When a tap box is swung onto a busway, this part must touch the busway's ground bar before any live jaw makes. It links that bar to the ground terminal; 1,500 a year.

Datum: the terminal's M6 bolt, on the inner face of the 1.5 mm back wall. Take x right, y into the box, z up.
- Wall: an M8 bolt at z 27 also fixes the part. Below z -11 the wall is open from x -23 rightwards.
- Terminal: 21 mm high, x -31 to 11, sits on this part and must not turn at 12 N m.
- Ground bar: its lower front edge is at y -4.5, z -24.5. It arrives from outside, rising inwards at about 30 degrees to the horizontal. Press up on it with 40 to 100 N, even if it lies 0.8 mm off.
- Outside, stay below z -19 and well clear of the top live bar (600 V), whose upper face is at z -46.4 from y -16.5 outwards. Inside, plastic begins at y 38.5; right of x 24 and above z -15.5, a steel bracket begins at y 35.5.

A fault brings 10 kA for 0.05 s.

It has to conduct and be its own spring, so it is CuCr1Zr strip, 2 mm thick, laser cut, bent and tinned.

A plate under the terminal takes both bolts. A flange at its left edge stands 0.4 mm from the terminal's end and stops it turning. Below, the strip runs 37 mm into the box, turns back and leaves through the opening as a tongue. This loop gives the length to flex that a straight tongue would lack. It widens from 16 to 30 mm towards its turn, where it bends most.

The tongue slopes 30 degrees, along the bar's path, so the bar wipes it and pushes it down 1.9 mm. That gives an estimated 70 N. The stress may near 270 MPa at the largest travel, so the strip must be aged at least to that proof stress; this needs a test. Pressed down, the tongue's tip is about 10 mm above the live bar. Whether that air is enough at 600 V must be settled against the busway's own standard before the part is made.

The tongue's 32 mm² exceeds the 16 mm² or so that the fault needs: √(10,000² x 0.05) / 140. But the same current drives the loop's two runs apart. At a first peak of 17 kA this takes an estimated 40 N off the bar, which is all the force there is when the bar lies 0.8 mm too high. Where the current narrows to the few spots that touch, it pushes the tongue off by an estimated 30 N or more besides. The contact could then lift and arc even with the bar in its right place, so it must pass a 10 kA short-circuit test, with the bar 0.8 mm too high, before release.

The model, in OpenSCAD:

```openscad
// Ground contact.
// x, y and z run as in the brief, but the origin lies 22 mm below the M6 bolt.
// Heights named _Z count from the box's underside.

$fn = 96;
eps = 0.01;

T = 1.5;  // sheet of the box
RELIEF = 3;
GROUND_WIDTH = 21;
GROUND_TANG = 22;
GROUND_BARREL = 20;
GROUND_BOLT_Z = 229;
GROUND_SCREW_Z = 202;
TONGUE_Z = 180;
CONTACT_T = 2;
CONTACT_EDGE = 9.5;
CONTACT_EAR = 8;
CONTACT_NECK = 12;
TONGUE_W = 16;
TONGUE_L = 13;
TONGUE_SLOPE = 30;
TONGUE_TIP = 5;
TONGUE_TIP_ANGLE = 55;
TONGUE_TIP_R = 3;
LOOP_L = 36;
LOOP_H = 8;
KEY_H = 4.5;
KEY_PLAY = 0.4;
LOOP_W = 30;
TAPER_FROM = 6;
TAPER_TO = 30;
CLEAR_M6 = 6.6;
CLEAR_M8 = 9;

mid = CONTACT_T / 2;
half = TONGUE_W / 2;
stud = GROUND_SCREW_Z - TONGUE_Z;
key = -GROUND_TANG / 2 - GROUND_BARREL - KEY_PLAY - mid;
left = key + 3 * mid;
crest = step([-T, 0], TONGUE_L, 180 + TONGUE_SLOPE);
tip = step(crest, TONGUE_TIP, 180 + TONGUE_TIP_ANGLE);

function step(point, length, angle) = point + length * [cos(angle), sin(angle)];

function heading(a, b) = atan2(b[1] - a[1], b[0] - a[0]);

// Unit vector to the left of a heading
function normal(angle) = [-sin(angle), cos(angle)];

// Points of a rounded corner b between a and c, at distance d to the left of the middle line
function bend(a, b, c, r, d) =
    let (
        u = (b - a) / norm(b - a),
        v = (c - b) / norm(c - b),
        turn = sign(cross(u, v)),
        angle = acos(u * v),
        start = heading(a, b),
        centre = b - u * r * tan(angle / 2) + turn * r * normal(start),
        n = ceil($fn * angle / 360)
    )
    [for (k = [0 : n]) centre - (turn * r - d) * normal(start + turn * angle * k / n)];

// One side of the sheet, at distance d to the left of the middle line
function side(path, r, d) =
    let (n = len(path) - 1)
    concat(
        [path[0] + d * normal(heading(path[0], path[1]))],
        [for (i = [1 : n - 1]) each bend(path[i - 1], path[i], path[i + 1], r, d)],
        [path[n] + d * normal(heading(path[n - 1], path[n]))]
    );

// Section of bent sheet about its middle line, with inside radius r
module bent(path, t, r) {
    right_side = side(path, r + t / 2, -t / 2);
    polygon(concat(
        side(path, r + t / 2, t / 2),
        [for (i = [len(right_side) - 1 : -1 : 0]) right_side[i]]
    ));
}

// Rectangle between two pairs of sides
module span(x0, x1, y0, y1) {
    translate([x0, y0]) square([x1 - x0, y1 - y0]);
}

// What a fillet takes off the corner at the origin
module corner(r) {
    difference() {
        translate([-r, -r]) square(r + eps);
        translate([-r, -r]) circle(r);
    }
}

// The tongue slopes along the swing, so it wipes the ground bar before any jaw makes and stays clear of the busway's side rail.
// A loop inside the box is its spring: the bar presses it down 1.9, with about 70 N
module tongue() {
    difference() {
        translate([-half, 0, 0])
            rotate([90, 0, 90])
                linear_extrude(LOOP_W)
                    bent([[mid, CONTACT_NECK + eps], [mid, LOOP_H], [LOOP_L, LOOP_H], [LOOP_L, 0],
                          [-T, 0], crest, tip], CONTACT_T, CONTACT_T);

        // the loop is widest at its turn, where it bends most, and tapers to the tongue
        linear_extrude(2 * LOOP_L, center = true)
            polygon([
                [half, -LOOP_L],
                [LOOP_W - half + eps, -LOOP_L],
                [LOOP_W - half + eps, TAPER_TO],
                [LOOP_W - half, TAPER_TO],
                [half, TAPER_FROM]
            ]);

        // rounded corners of the tip
        translate([0, tip[0], tip[1]])
            rotate([180 + TONGUE_TIP_ANGLE, 0, 0])
                linear_extrude(CONTACT_T + 2 * eps, center = true)
                    for (m = [0, 1])
                        mirror([m, 0]) translate([half, 0]) corner(TONGUE_TIP_R);
    }
}

// plate under the lug, with an ear in the window's corner
module plate() {
    translate([0, CONTACT_T, 0])
        rotate([90, 0, 0])
            linear_extrude(CONTACT_T)
                difference() {
                    union() {
                        offset(r = CONTACT_T) offset(delta = -CONTACT_T) {
                            span(left, GROUND_TANG / 2, CONTACT_NECK, GROUND_BOLT_Z - TONGUE_Z + CONTACT_EDGE);
                            span(left, -half - RELIEF, -CONTACT_EAR, CONTACT_NECK + eps);
                        }
                        // the corner at the neck stays sharp
                        span(0, GROUND_TANG / 2, CONTACT_NECK, CONTACT_NECK + 2 * CONTACT_T);
                    }
                    translate([0, GROUND_BOLT_Z - TONGUE_Z]) circle(d = CLEAR_M8);
                    translate([0, stud]) circle(d = CLEAR_M6);
                }
}

// flange that keeps the lug from turning
module flange() {
    translate([0, 0, stud])
        linear_extrude(GROUND_WIDTH, center = true)
            bent([[-half - RELIEF, mid], [key, mid], [key, CONTACT_T + KEY_H]], CONTACT_T, CONTACT_T);
}

union() {
    tongue();
    plate();
    flange();
}
```
